A small circuit board with a 3.6 V lithium cell hangs behind the rear plate of a robot's base, beside 220 V motor cables. Enclose it, so that no loose wire can touch it.

Zero is the board's underside, which faces the cables; positive runs towards the plate. The board is 80 x 36 x 1.6 mm, with 3.2 mm holes at x ±36, y ±14. They sit on standoffs with M3 threads 6 mm deep, which start at +1.6. The plate's inner face is at +15.6. The cell is changed through a window in that plate, so leave this side open. Soldered pins stick out of the underside. Two 1.5 mm leads come out over the edge y = -18, at x = -17 and height 13.6.

There is no load beyond the odd push from a cable. 300 a year, at 0 to 45 °C.

The board needs an insulating box that is open towards the plate. Nylon insulates, and at 300 a year printing from PA12 powder saves a mould. It is printed floor down.

Inside, the tray is 81 x 37 mm, half a millimetre larger than the board all round. Walls and floor are 1.5 mm. Four bosses, 7 mm across and 4 high overall, bear on the board at its holes and hold the floor 2.5 mm off its underside, which leaves room for the soldered pins. The same screws clamp tray and board to the standoffs: M3 x 10 passes 4 mm of boss and 1.6 of board, and has 4.4 mm left for the thread.

The rim ends at +15.1, 0.5 mm short of the plate, so the bosses seat before the rim can touch. For the leads it has a notch, 8 mm wide and 3 deep, centred on x = -17. That is the only opening besides the gap at the rim.

Left open, the notch would miss the brief. It is 3.5 mm high up to the plate, and the two leads leave 5 mm of its width free; a loose motor core of 1 mm², about 1.3 mm thick when bare, could get in there and touch the board. So once the leads lie in it and the tray is screwed on, the notch is filled over its full 8 x 3.5 mm with silicone, before the plate goes on the robot. The silicone is a neutral-curing one, as the acid from the other kind corrodes copper. That leaves the gap at the rim, which at 0.5 mm is too narrow for the core. A change of the cell doesn't disturb the filling; whoever takes the tray off cuts it out, and fills the notch again afterwards.

The model, in build123d:

```python
"""Battery tray. z = 0 is the board's underside; the rim stops just short of the connector plate, and the leads leave by a notch in it, which is filled with silicone once they lie there."""

import math
from typing import NamedTuple
from build123d import *

DRAFT = math.tan(math.radians(1.2))
PITCH = {2.5: 0.45, 3: 0.5, 4: 0.7, 5: 0.8, 6: 1, 8: 1.25, 12: 1.75, 16: 1.5}
CLEAR = {2.5: 2.9, 3: 3.4, 4: 4.5, 5: 5.5}
PANEL_T = 4
BOARD_L = 80
BOARD_W = 36
BOARD_T = 1.6
BOARD_PITCH = (72, 28)
TRAY_WALL, TRAY_BOSS_H, TRAY_BOSS_R, TRAY_NOTCH = 1.5, 4, 3.5, (8, 3, -17)  # a tray shuts the board off from the motor wiring
STANDOFF_L = 18


def corners(points):
    """The circles that round the corners (x, y, radius) of an anticlockwise polygon."""
    circles = []
    for a, b, c in zip(points[-1:] + points[:-1], points, points[1:] + points[:1]):
        into, out = (Vector(b[:2]) - Vector(a[:2])).normalized(), (Vector(c[:2]) - Vector(b[:2])).normalized()
        centre = Vector(b[:2]) + (out - into) * (b[2] / abs(into.cross(out).Z))
        circles.append((centre.X, centre.Y, math.copysign(b[2], into.cross(out).Z)))
    return circles


def oblong(x0, x1, y0, y1, r):
    return corners([(x0, y0, r), (x1, y0, r), (x1, y1, r), (x0, y1, r)])


def outline(circles, inset=0.0, least=1.0):
    """A closed line of arcs and tangents, anticlockwise round circles (x, y, r; r < 0 is a hollow), drawn in by inset."""
    if len(circles) == 1:
        return Wire.make_circle(circles[0][2] - inset, Plane(circles[0][:2]))
    ways = []
    for a, b in zip(circles, circles[1:] + circles[:1]):
        ways.append(math.atan2(b[1] - a[1], b[0] - a[0]) - math.acos((a[2] - b[2]) / math.dist(a[:2], b[:2])))
    arcs = []
    for (x, y, r), first, last in zip(circles, ways[-1:] + ways[:-1], ways):
        turn = (last - first) % math.tau if r > 0 else -((first - last) % math.tau)
        middle, radius = first + turn / 2, math.copysign(max((r - inset) * math.copysign(1, r), least), r)
        shift = (r - inset - radius) / math.cos(turn / 2)
        x, y = x + shift * math.cos(middle), y + shift * math.sin(middle)
        arcs.append([(x + radius * math.cos(a), y + radius * math.sin(a)) for a in (first, middle, last)])
    return Wire([edge for a, b in zip(arcs, arcs[1:] + arcs[:1]) for edge in (Edge.make_three_point_arc(*a), Edge.make_line(a[2], b[0]))])


def prism(plane, circles, low, high, inset=0.0):
    return Solid.extrude(plane.offset(low) * Face(outline(circles, inset)), plane.z_dir * (high - low))


def half_section(points):
    """A face through (radius, height) or (radius, height, corner radius)."""
    face = Face(Wire.make_polygon([p[:2] for p in points]))
    for p in points:
        if len(p) > 2:
            face = face.fillet_2d(p[2], [face.vertices().sort_by_distance(p[:2])[0]])
    return face


def turned(plane, points):
    """A half section turned about the plane's normal."""
    return Solid.revolve(Plane.XZ * half_section(points), 360, Axis.Z).moved(plane.location)


def level(z, way=1, x=0.0, y=0.0):
    return Plane((x, y, z), x_dir=(1, 0, 0), z_dir=(0, 0, way))


def grid(length, width, x=0.0, y=0.0):
    return [(x + u * length / 2, y + v * width / 2) for u, v in ((1, 1), (-1, 1), (-1, -1), (1, -1))]


def bosses(plane, points, r, low, high, lean=DRAFT):
    """Bosses of radius r at the height high. With a lean they widen towards low; the tray's are straight."""
    return [turned(plane.shift_origin(plane.from_local_coords(p)), [(0, low), (r + abs(high - low) * lean, low), (r, high), (0, high)]) for p in points]


class Holes(NamedTuple):
    """A pattern in a face that looks out of the part. kind: drill (through), tap (blind), tap through, ream (blind), spot (a flat floor, cleared by depth above)."""

    face: Plane
    points: list
    d: float
    depth: float
    kind: str = "drill"

    @property
    def drilled(self):
        """Diameter and depth of the drill that goes first."""
        return (round(self.d - PITCH[self.d], 2), self.depth + 2.2 * PITCH[self.d]) if self.kind == "tap" else (self.d - 0.2, self.depth + 0.8)

    def cutters(self):
        section = [(0, 0), (self.d / 2, 0), (self.d / 2, self.depth if self.kind == "spot" else -self.depth)]
        if self.kind in ("tap", "ream"):
            d, depth = self.drilled
            section += [(d / 2, -self.depth), (d / 2, -depth), (0, -depth - d / 2 * math.tan(math.radians(20)))]
        else:
            section.append((0, section[-1][1]))
        tool = turned(Plane.XY, section)
        return [tool.moved(self.face.location * Pos(p)) for p in self.points]

    def places(self, lift=0.0):
        return [self.face.location * Pos(*p, lift) for p in self.points]

    def threads(self):
        return [{"male": False, "d": self.d, "pitch": PITCH[self.d], "from": list(self.face.from_local_coords(p)), "to": list(self.face.from_local_coords((*p, -self.depth)))} for p in self.points]


def machine(*features):
    """Cuts the features out of the part that is being built."""
    add([tool for feature in features for tool in feature.cutters()], mode=Mode.SUBTRACT)


TRAY_HOLES = Holes(level(-TRAY_BOSS_H, -1), grid(*BOARD_PITCH), CLEAR[3], TRAY_BOSS_H)

room, rim = oblong(-BOARD_L / 2 - 0.5, BOARD_L / 2 + 0.5, -BOARD_W / 2 - 0.5, BOARD_W / 2 + 0.5, 1), BOARD_T + STANDOFF_L - PANEL_T - 0.5
with BuildPart() as tray:
    add(prism(Plane.XY, room, -TRAY_BOSS_H, rim, -TRAY_WALL))
    add(prism(Plane.XY, room, TRAY_WALL - TRAY_BOSS_H, rim), mode=Mode.SUBTRACT)
    add(bosses(Plane.XY, TRAY_HOLES.points, TRAY_BOSS_R, -TRAY_BOSS_H, 0, 0))
    with Locations((TRAY_NOTCH[2], -BOARD_W / 2, rim)):
        Box(TRAY_NOTCH[0], 4 * TRAY_WALL, 2 * TRAY_NOTCH[1], mode=Mode.SUBTRACT)
    machine(TRAY_HOLES)

result = tray.part
```
